Inside a drone's foam fuselage, a cross wall stands between battery and payload bay. Datum: the centre plane, and z up from the ground.

- Side plates: inner faces 75 mm from the centre, 3 mm thick, each with an upright slot from z 85 to 125, 3.2 mm wide.
- Floor: 2 mm thick, underside at z 35; a tongue 40 mm wide runs under the wall.
- Battery tray: 94 mm wide, underside at z 65; its end passes through the wall and rests on it.
- Battery socket: on the wall's front at z 141, with two 8 mm terminals 18 mm apart and two M3 screws 49 mm apart.
- Roof: foam, underside at z 164; it can be grooved.
- Hull: rounded, so the foam's recess for the wall has cut corners: from 55 mm off the centre at z 35 to 75 mm at z 50, and from 75 mm at z 150 to 55 mm at z 167.

Plugging and pulling the battery loads the socket with 80 N, fore and aft, before every flight. The wall must be light. Yearly need: 1,000.

The plug's 80 N decides the shape. The wall is 3 mm plywood, laser cut, with a window 128 mm wide from z 65 to 131 that passes the tray and saves mass. That leaves a strip 36 mm high above the window to carry the socket.

Held only at its ends and pulled at the socket's two screws, the strip would see 40 x (128 - 49) / 2 / (36 x 3² / 6) = 29 MPa, and 38 MPa where a terminal's hole leaves 27.5 mm of its height, which is too much for repeated use. So the top edge rises to z 167 over a width of 110 mm and is glued 3 mm deep into a groove in the roof, which supports the strip along its length.

Tabs from z 85 to 125 lock into the side plates, and a notch in the foot sits over the floor's tongue. The terminals pass through 8.5 mm holes and the screws through 3.4 mm holes.

CAD program (CadQuery, mm):

```python
"""Tray former: the cross wall, drawn lying flat.

x runs from the centre plane, y is the height above the ground, and z = 0 is the face toward the payload bay.
"""

import cadquery as cq

BRIDGE_Z = 164
PLY, THIN_PLY = 3, 2
FLOOR_Z = 35
BAY_HALF = 75
CROWN = (55, BRIDGE_Z + 3)  # the tray former's top is glued into a groove in the roof, against the battery plug's push and pull: half width, height
TRAY_Z = 65
MAIN_PLUG_Z = 141
MAIN_PITCH = 18
MAIN_SCREWS = 49


def both_sides(points):
    """Corners of the half at +x, completed about x = 0."""
    return points + [(-x, y) for x, y in points[::-1]]


TAB, FLOOR_TAB = (85, 125), 20

edge, foot = BAY_HALF + PLY, FLOOR_Z + THIN_PLY
corners = both_sides([(FLOOR_TAB + 0.1, foot), (FLOOR_TAB + 0.1, FLOOR_Z), (55, FLOOR_Z), (BAY_HALF, 50), (BAY_HALF, TAB[0]), (edge, TAB[0]), (edge, TAB[1]),
                      (BAY_HALF, TAB[1]), (BAY_HALF, 150), CROWN])

sill, lintel = TRAY_Z, MAIN_PLUG_Z - 10
window = (
    cq.Workplane("XY")
    .center(0, (sill + lintel) / 2)
    .rect(2 * 64, lintel - sill)
    .extrude(PLY)
    .edges("|Z")
    .fillet(14)
)

result = (
    cq.Workplane("XY")
    .polyline(corners)
    .close()
    .pushPoints([(-MAIN_PITCH / 2, MAIN_PLUG_Z), (MAIN_PITCH / 2, MAIN_PLUG_Z)])
    .circle(8.5 / 2)
    .pushPoints([(-MAIN_SCREWS / 2, MAIN_PLUG_Z), (MAIN_SCREWS / 2, MAIN_PLUG_Z)])
    .circle(3.4 / 2)
    .extrude(PLY)
    .cut(window)
)
```
